Between a turning shoulder and the fixed end of a tube, something must slide. A bait boat has three such places: two on the propeller shaft, one under the rudder's tiller.

- Shafts: 3.95 mm, stainless.
- Propeller tube: 8 mm brass, with about 24 mm² of flat end face around the shaft.
- Shoulders on that shaft: 11 mm across, set on assembly to leave 0.1 mm beside the part; up to 2 mm of room.
- Thrust: about 40 N ahead at 9,000 rpm, less astern.
- Rudder: tube 10 mm across, slow swing, hardly any load.
- Grease from inside, lake water outside.
- 450 a year, replaceable.

PTFE slides on brass and steel with little friction, wet or greased, and takes up no water. A plain disc can be drilled and parted from rod.

The bore is 4.1 mm, so it turns freely on the shaft. The outside is 9 mm: it covers the whole end of the 8 mm tube and stays inside the 11 mm shoulders. At 1 mm it is stiff enough to handle and leaves little soft material to creep.

The forward thrust is the hard case. 40 N on 24 mm² is 1.7 MPa, and at a mean radius of 3 mm the faces slide at up to 2.8 m/s. Dry PTFE would not last at that product. The washer depends on the grease and water around it, so I treat it as a wearing part whose life must be tested. At the rudder it is barely loaded.

The part in FreeCAD (millimetres):

```python
"""Thrust washer."""

import FreeCAD as App
import Part
from FreeCAD import Vector

WASHER_D = 9
WASHER_BORE = 4.1
WASHER_T = 1

washer = Part.makeCylinder(WASHER_D / 2, WASHER_T)
hole = Part.makeCylinder(WASHER_BORE / 2, WASHER_T + 2, Vector(0, 0, -1))

result = washer.cut(hole)
Part.show(result)
```
